- Front half of a toy robot's body, 200,000 a year. The back half, 1 mm thick, meets it on an upright plane across the robot. Datum: the table under that plane's middle.
- Head: its neck is 4.8 mm wide and reaches 5.9 mm forward at z 56 to 57.6. Below is a flange 7.6 mm wide, 7.3 mm forward; above, a neck 6.6 by 6.8 mm. Pull: 70 N up.
- Arms: peg axes pass x ±19.8, z 45, outer ends 15 degrees up. Inward from there come a 7 mm shank, 2.8 mm long, and a 9 mm head with a 7 × 1 O-ring under it. An 8 mm collar bears outside. Pull: 70 N, 18 mm off axis.
- Back half's screw tubes: 6.4 mm diameter, x ±13, z 38, reaching 10.8 mm forward, with 4.2 mm sockets for 2 mm screws.
- Chassis screws: x ±21.3, 11.6 mm forward, seat at z 8.3.
- Wheels: 20 mm diameter, axle 2.8 mm behind the plane, outermost point x ±22.2.
- Whole body within 75 mm wide, 60 mm deep.

Neck and arms have to survive 70 N without glue, so this half and the back one close round them. It is an ABS moulding, 1.3 mm thick, drawn off forward, with every inner feature open to the joint except the holes in the feet, which are cored from below.

At the top a 1.6 mm ledge overlaps the neck's flange by 1.3 mm. Each shoulder is half of a 7.25 mm bore in a 2 mm seat. That leaves 0.8 mm for the 1 mm O-ring, and the squeeze brakes the arm. A pull at the hand levers the peg against this seat, so ribs of 1.0 and 1.5 mm run over and under it.

Bosses of 4 mm, 10 mm forward, enter the tubes' sockets and take the screws. Lips 1 mm high reach behind the joint, 0.15 mm clear of the back's wall, and keep the skins level.

The bell swells into an arch over each wheel. The feet for the chassis screws have a second hole beside the pilot, so that their bulk does not sink the outer skin.

CAD program (build123d, mm):

```python
"""Body front."""

from functools import cache
from build123d import *

WALL, BACK_WALL = 1.3, 1  # the lighter back keeps the weight ahead of the axle
DRAFT = 0.6
FIT, PLAY = 0.1, 0.15  # round an insert, and at a face that only locates
CEMENT, LEAD_IN = 0.03, 0.3  # between a foot and the chassis, and at the mouth of a seat
SIDES = (1, -1)
PILOT_D = 1.6
BOSS_D = 4
TUBE_D = 6.4
BELL = [(26.4, 24.9, 4), (28.5, 27, 12.6), (24, 19.5, 32), (22.8, 23.4, 60), (11, 10.1, 59.4), (2, 2, 59.5)]
BELL_SECTION = [(1, 0), (0.975, 1.2), (0.36, 1), (-0.36, 1), (-0.975, 1.2), (-1, 0)]
SKIRT_Z = 5
BULGE_Z, BULGE_X, BULGE_R, BULGE_ROOT, BULGE_BLEND = 10.6, 28.3, 13.4, 22, 3
LIPS, LIP_T, LIP_H = [(0.31, 0.46), (0.7, 0.8)], 0.9, 1  # spans along the guide curve
BODY_SCREW_X = 13
BODY_SCREW_Z = 38
BODY_BOSS_Y = 10
SOCKET_H = 0.8
FRONT_FOOT = (21.3, 11.6)
FOOT_Z = 8.3
FOOT_H = 6.6
FOOT_CORE = (21, 14.1)  # a second hole keeps the long front feet from sinking the skin
BAND_H, CHEST_TOP, CHEST_WAIST, CHEST_TIP_Z, CHEST_TIP_R = 0.4, (8.2, 62), (6.6, 43), 28, 3.9
CHANNEL_W, CHANNEL_Z, CHANNEL_DEPTH, BAND_EDGE = 7.4, 50.3, 1.2, 0.3
NECK_W, NECK_L, NECK_SEAT_Z, NECK_FLANGE_Z = 6.6, 6.8, 57.6, 56
NECK_STEP = 0.9
SHOULDER_X, SHOULDER_Z, SHOULDER_TILT = 19.8, 45, 15  # the thrust face, and the rise of its axis
ARM_LIFT = 1.6
PEG_D = 7
PEG_COLLAR_D = 8
PEG_HEAD_D = 9
PEG_PLAY = 0.25
PEG_SEAT = 2
SEAT_W, SEAT_RIB_L, SEAT_RIB_T, SEAT_RIB_R = PEG_HEAD_D + 0.8, 8, (1, 1.5), 0.8  # the ring's flat seat, and the ribs over and under it
SEAM = Plane.XZ
SHOULDER = Plane((SHOULDER_X, 0, SHOULDER_Z), (0, 1, 0), Vector(1, 0, 0).rotate(Axis.Y, -SHOULDER_TILT))
ON_FLOOR = (Align.CENTER, Align.CENTER, Align.MIN)


def both(x, y):
    """A place on the left, and its mirror image on the right."""
    return [(side * x, y) for side in SIDES]


def off_seam(shape):
    """The edges of a half shell that don't lie in its seam."""
    return [edge for edge in shape.edges() if edge.center().Y < -0.1]


def forward(outline, length=32, taper=DRAFT):
    """An outline drawn out toward the front from just behind the seam; it narrows by the taper."""
    with BuildPart() as prism:
        extrude(SEAM.offset(-0.3) * outline, amount=length, taper=taper)
    return prism.part


def tongue(width, length, low, high):
    """A drafted, round-nosed block that stands forward from the seam: the steps of the neck and their seats."""
    with BuildPart() as block:
        with BuildSketch(SEAM), Locations((0, (low + high) / 2)):
            Rectangle(width, high - low)
        extrude(amount=length, taper=DRAFT)
        fillet(block.faces().sort_by(Axis.Y)[0].edges().filter_by(Axis.Z), width / 2 - 0.2)
    return block.part


BODY_SCREWS = both(BODY_SCREW_X, BODY_SCREW_Z)


def bell_row(along, depth):
    """Half width, half depth and height at a share of the guide curve, at a depth under the skin."""
    guide = Edge.make_bezier(*BELL)
    way = guide.tangent_at(along)
    inward = Vector(-way.Z, (way.X + way.Y) / 2).normalized() * depth
    return guide.position_at(along) + Vector(inward.X, inward.X, inward.Y)


def bell_section(half_width, half_depth, z, past=0.0):
    """The front half of a level section, which may begin a little past the seam."""
    arc = Edge.make_bezier(*[(u * half_width, past - v * (half_depth + past), z) for u, v in BELL_SECTION])
    return Face(Wire([arc, Edge.make_line(arc @ 1, arc @ 0)]))


@cache
def bell(depth=0.0):
    """Half of the bell, at a depth under its skin."""
    with BuildPart() as half:
        loft([bell_section(*bell_row(k / 16, depth), past=0.3) for k in range(17)])
        split(bisect_by=SEAM)
    return half.part


@cache
def bulges(depth=0.0):
    """Halves of the two arches over the wheels, at a depth under their skin."""
    crown, radius = BULGE_X - depth, BULGE_R - depth
    with BuildPart() as arches:
        with BuildSketch(SEAM):
            with BuildLine():
                Bezier((crown, BULGE_Z), (crown - 0.3, BULGE_Z + 0.85 * radius), (crown - 1.2, BULGE_Z + radius), (BULGE_ROOT, BULGE_Z + radius))
                Polyline((BULGE_ROOT, BULGE_Z + radius), (BULGE_ROOT, BULGE_Z), (crown, BULGE_Z))
            make_face()
        revolve(axis=Axis((0, 0, BULGE_Z), (1, 0, 0)), revolution_arc=180)
        mirror(about=Plane.YZ)
    return arches.part


def seam_bands(row, spans, outer, inner, longer=0.0):
    """Strips along a shell's seam between two depths under its skin."""
    with BuildSketch() as bands:
        for start, end in spans:
            rows = [[row(along, depth) for along in (start - longer, (start + end) / 2, end + longer)] for depth in (outer, inner)]
            with BuildLine():
                arcs = [ThreePointArc([(p.X, p.Z) for p in places]) for places in rows]
                Line(arcs[0] @ 0, arcs[1] @ 0)
                Line(arcs[0] @ 1, arcs[1] @ 1)
            make_face()
        mirror(about=Plane.YZ)
    return bands.sketch


def lips(row, spans):
    """Lips that stand on a front half's rim and reach into the back half."""
    with BuildPart() as tongues:
        extrude(SEAM * seam_bands(row, spans, BACK_WALL + PLAY, BACK_WALL + PLAY + LIP_T), amount=LIP_H, dir=(0, 1, 0), taper=8)
    return tongues.part


def lip_roots(row, spans):
    return forward(seam_bands(row, spans, WALL / 2, BACK_WALL + PLAY + LIP_T + 0.05, 0.003), 16, -DRAFT)


def chest_outline():
    """The long tongue of the band on the chest."""
    tip = Vector(0, CHEST_TIP_Z + CHEST_TIP_R) + Vector(CHEST_TIP_R, 0).rotate(Axis.Z, -17)
    with BuildSketch() as outline:
        with BuildLine():
            nose = ThreePointArc((-tip.X, tip.Y), (0, CHEST_TIP_Z), tip)
            flank = TangentArc(tip, CHEST_WAIST, tangent=nose % 1)
            upper = TangentArc(CHEST_WAIST, CHEST_TOP, tangent=flank % 1)
            mirror([flank, upper], about=Plane.YZ)
            Line(*both(*CHEST_TOP))
        make_face()
    return outline.sketch


def round_ended(width, low):
    """An upright strip that ends in a half round."""
    with BuildSketch() as outline, Locations((0, low + 20)):
        SlotOverall(40, width, rotation=90)
    return outline.sketch


def body_outside(band):
    """The outside of a body half; the hem rises from the seam by the draft."""
    with BuildPart() as outside:
        add(bell())
        add(bulges())
        split(bisect_by=Plane.XY.offset(SKIRT_Z).rotated((-DRAFT, 0, 0)))
        fillet([edge for edge in off_seam(outside) if SKIRT_Z + 1 < edge.center().Z < BULGE_Z + BULGE_R], BULGE_BLEND)
        add(bell(-BAND_H) & forward(band))
        add(forward(round_ended(CHANNEL_W, CHANNEL_Z), 22, -DRAFT) - bell(CHANNEL_DEPTH - BAND_H), mode=Mode.SUBTRACT)
        fillet(off_seam(outside.faces().sort_by_distance((CHANNEL_W - 1, -2, CHEST_TOP[1]))[0]), BAND_EDGE)
    return outside.part


def shoulder_bearing():
    """The room for a peg and its collar; a chamfer and a ramp from the seam lead the friction ring onto its seat."""
    bore, seat = (PEG_D + PEG_PLAY) / 2, -PEG_SEAT
    with BuildPart() as bearing:
        with BuildSketch(Plane.XZ):
            Polygon((0, seat - 0.2), (bore + LEAD_IN + 0.2, seat - 0.2), (bore, seat + LEAD_IN), (bore, 0), (PEG_COLLAR_D / 2 + PLAY, 0),
                    (PEG_COLLAR_D / 2 + PLAY, ARM_LIFT), (0, ARM_LIFT), align=None)
        revolve(axis=Axis.Z)
        with BuildSketch(Plane.XZ):
            Polygon((-1.5, seat - 0.2), (1.5, seat - 0.2), (0, seat + LEAD_IN + 0.05), align=None)
        extrude(amount=PEG_HEAD_D / 2, both=True)
    return bearing.part


def seat_ribs(tube_d=0.0):
    """A rib over and under each shoulder's seat takes a pull at the hand; the lower runs on into the screw's boss or tube."""
    with BuildSketch() as outline:
        for side, thickness in zip(SIDES, SEAT_RIB_T):
            with Locations(Location((SHOULDER_X, SHOULDER_Z), SHOULDER_TILT)), Locations((WALL, side * (SEAT_W + thickness - FIT) / 2)):
                Rectangle(SEAT_RIB_L + WALL, thickness, align=(Align.MAX, Align.CENTER))
        if tube_d:
            with Locations(BODY_SCREWS[0]):
                Circle(tube_d / 2)
            fillet(outline.vertices().sort_by_distance(BODY_SCREWS[0])[:2], SEAT_RIB_R)
    with BuildPart() as ribs:
        add(forward(outline.sketch, 22, -DRAFT))
        mirror(about=Plane.YZ)
    return ribs.part


def body_room(wall, foot):
    """The room in a body half, with the neck's seat, the shoulder bearings and the feet for the chassis."""
    with BuildPart() as under_channel:  # the wall follows the channel up to a flat ceiling for the neck's flange
        add(bell(wall + CHANNEL_DEPTH - BAND_H))
        split(bisect_by=Plane.XY.offset(NECK_FLANGE_Z).rotated((DRAFT, 0, 0)), keep=Keep.BOTTOM)
    with BuildPart() as room:
        add(bell(wall))
        add(bulges(wall))
        add(forward(round_ended(CHANNEL_W + 2 * WALL, CHANNEL_Z - WALL), 22, -DRAFT) - under_channel.part, mode=Mode.SUBTRACT)
        add(tongue(NECK_W - 2 * NECK_STEP + 2 * FIT, NECK_L - NECK_STEP + FIT, NECK_FLANGE_Z - 2, NECK_SEAT_Z + 1))
        add(tongue(NECK_W + 2 * FIT, NECK_L + FIT, NECK_SEAT_Z, NECK_SEAT_Z + 3))
        with BuildSketch(SEAM):  # flat seats for the shoulders' friction rings
            with Locations(Location((SHOULDER_X, SHOULDER_Z), SHOULDER_TILT)), Locations((WALL, 0)):
                Rectangle(PEG_SEAT + WALL, SEAT_W, align=(Align.MAX, Align.CENTER))
            mirror(about=Plane.YZ)
        extrude(amount=14, taper=-DRAFT, mode=Mode.SUBTRACT)
        with BuildSketch(SEAM.offset(foot[1] - BOSS_D / 2)), Locations(both(foot[0], FOOT_Z + FOOT_H / 2 + CEMENT)):
            Rectangle(BOSS_D, FOOT_H)
        extrude(amount=10, taper=-DRAFT, mode=Mode.SUBTRACT)
        with Locations(SHOULDER, Rot(0, 0, 180) * SHOULDER.location):
            add(shoulder_bearing())
    return room.part


def foot_places(foot):
    """The mouths of two holes under a half's feet."""
    return [(x, y, FOOT_Z - 0.1) for x, y in both(foot[0], -foot[1])]


@cache
def body_front_outside():
    with BuildPart() as outside:
        add(body_outside(chest_outline()))
        add(lips(bell_row, LIPS))
    return outside.part


@cache
def body_front_room():
    with BuildPart() as room:
        add(body_room(WALL, FRONT_FOOT))
        add(lip_roots(bell_row, LIPS), mode=Mode.SUBTRACT)
        add(seat_ribs(), mode=Mode.SUBTRACT)
        with BuildSketch(SEAM), Locations(BODY_SCREWS):  # the back's tubes pass the lower ribs
            Circle(TUBE_D / 2 + LEAD_IN)
        extrude(amount=BODY_BOSS_Y + SOCKET_H + LEAD_IN, taper=DRAFT)
        with BuildSketch(SEAM.offset(BODY_BOSS_Y)), Locations(BODY_SCREWS):
            Circle(BOSS_D / 2)
        extrude(amount=12, taper=-DRAFT, mode=Mode.SUBTRACT)
        with BuildSketch(SEAM.offset(BODY_BOSS_Y)), Locations(BODY_SCREWS):
            Circle(PILOT_D / 2)
        extrude(amount=6.8, taper=DRAFT)
    return room.part


with BuildPart() as shell:
    add(body_front_outside())
    add(body_front_room(), mode=Mode.SUBTRACT)
    with Locations(foot_places(FRONT_FOOT), foot_places(FOOT_CORE)):
        Cylinder(PILOT_D / 2, FOOT_H - 1, align=ON_FLOOR, mode=Mode.SUBTRACT)

result = shell.part
```
